This is the fixed outer half of an oil swivel that carries four lines into an endlessly turning log grapple, out in the weather, 200 a year. It stands on a 10 mm flange with an 80 mm bore and four 9 mm holes on a 98 circle, and round a 59.96 mm spindle whose cross holes lie 17, 33, 49 and 65 mm above that seat, with the spindle's shoulder 11.3 below the seat and its thrust washer 85 above; everything must pass a 204 mm opening. The first and third lines take G1/4 fittings with 25 mm faces at 210 bar, the others G3/8 with 28 mm faces at 300 bar, and the bought seals are 60 × 71 × 4.2 and the guide strips 60 × 63 × 3.9.

Five seals have to fence off four oil grooves at a pitch of 16 mm, which leaves lands only 3.4 mm thick. At 300 bar a seal pushes its land over the neighbouring oil groove. I keep that groove 2.9 mm deep, so the land bends by 3 × 30 × 2.9² / 3.4² = 65 MPa. The 6.5 mm feed holes are wider than the 5 mm oil grooves and leave only 2.65 mm at the foot of the lands beside them, where the same sum gives 108 MPa. Ductile iron carries both and turns cleanly.

Bore, grooves and spigot are turned in one chucking, so they run true to each other. The bore is 60.2 and the guide strips stand 0.1 proud of it, which keeps the spindle off the iron.

On one side the port faces would overlap at 16 mm pitch. I put the G1/4 ports on one side and the G3/8 ports opposite, so each side has 32 mm. The 120 mm outside gives room for the ports' threads, 13.5 deep, and for four M8 threads from below.

CAD program (CadQuery, mm):

```python
"""Swivel case."""

import math
import cadquery as cq


def polar(radius, angle):
    return radius * math.cos(math.radians(angle)), radius * math.sin(math.radians(angle))


LEAD = 1  # lead-in chamfer of bores and pins
CASE_D, CASE_H, CASE_EDGE = 120, 85, 2
CASE_SPIGOT, CASE_SPIGOT_L, CASE_PLAY, CASE_SCREW_R, CASE_TAPPED, SMALL_SCREW = 80, 11, 0.06, 49, 14, (8, 20)
SPINDLE_D = 60
CASE_BORE = SPINDLE_D + 0.2  # the guide rings stand 0.1 proud of it, so that the spindle never meets the iron
GROOVE_PITCH, FIRST_GROOVE, OIL_GROOVE, SEAL_GROOVE, GUIDE_GROOVE = 16, 17, (66, 5), (71, 4.2), (63, 4)  # diameter, width
FEED_D = 6.5
PORT_FLAT = 2  # depth of the spot faces round the ports
OIL_Z = [FIRST_GROOVE + k * GROOVE_PITCH for k in range(4)]
SEAL_Z = [FIRST_GROOVE + (k - 0.5) * GROOVE_PITCH for k in range(5)]
GUIDE_Z = [-4, CASE_H - 5]
FEED_DEPTH = (CASE_D - OIL_GROOVE[0]) / 2 - PORT_FLAT + 0.5
GRIP = {"name": "G3/8", "port": 16.66, "drill": 15.25, "spot": 28}
SLEW = {"name": "G1/4", "port": 13.16, "drill": 11.8, "spot": 25}
PORT_TAPPED, PORT_DRILLED = 13.5, 16
PASSAGES = [(SLEW, OIL_Z[0], 180), (GRIP, OIL_Z[1], 0), (SLEW, OIL_Z[2], 180), (GRIP, OIL_Z[3], 0)]
COARSE = {6: 1, 8: 1.25, 10: 1.5, 12: 1.75, 16: 2}
TAP_DRILL = {6: 5, 8: 6.8, 10: 8.5, 12: 10.2, 16: 14}


def turned(*points):
    """A solid of revolution about Z through (diameter, z) points."""
    return cq.Workplane("XZ").polyline([(d / 2, z) for d, z in points]).close().revolve(360, (0, 0, 0), (0, 1, 0))


def drilled(*steps, point=140):
    """A stepped blind hole down from z = 0: (diameter, depth) of each step; the last ends in the drill's point."""
    points, top = [(0, 0)], 0
    for d, depth in steps:
        points += [(d, -top), (d, -depth)]
        top = depth
    return turned(*points, (0, -top - steps[-1][0] / 2 / math.tan(math.radians(point / 2))))


def blind_thread(d, depth):
    return drilled((d, depth), (TAP_DRILL[d], depth + 1.5 * COARSE[d]))


def radial(radius, angle, z=0):
    """A plane on a cylinder about Z, with its own z pointing outward."""
    return cq.Plane(origin=(*polar(radius, angle), z), xDir=(0, 0, -1), normal=(*polar(1, angle), 0))


foot, spigot = -CASE_SPIGOT_L, CASE_SPIGOT - CASE_PLAY
case = turned((CASE_BORE + 2 * LEAD, foot), (spigot - 2 * LEAD, foot), (spigot, foot + LEAD), (spigot, 0), (CASE_D, 0), (CASE_D, CASE_H - CASE_EDGE),
              (CASE_D - 2 * CASE_EDGE, CASE_H), (CASE_BORE, CASE_H), (CASE_BORE, foot + LEAD))

for (d, width), heights in ((OIL_GROOVE, OIL_Z), (SEAL_GROOVE, SEAL_Z), (GUIDE_GROOVE, GUIDE_Z)):
    for z in heights:
        case = case.cut(cq.Workplane("XY", origin=(0, 0, z)).cylinder(width, d / 2))

for size, z, side in PASSAGES:
    flat = radial(CASE_D / 2 - PORT_FLAT, side, z)
    port = drilled((size["port"], PORT_TAPPED), (size["drill"], PORT_DRILLED))
    feed = drilled((FEED_D, FEED_DEPTH))
    case = case.cut(cq.Workplane(flat).circle(size["spot"] / 2).extrude(PORT_FLAT))
    for hole in (port, feed):
        case = case.cut(cq.Workplane(obj=hole.val().moved(cq.Location(flat))))

screw_hole = blind_thread(SMALL_SCREW[0], CASE_TAPPED).rotate((0, 0, 0), (1, 0, 0), 180).val()
case = case.cut(cq.Workplane("XY").polarArray(CASE_SCREW_R, 45, 360, 4).eachpoint(lambda loc: screw_hole.moved(loc)))

result = case
```
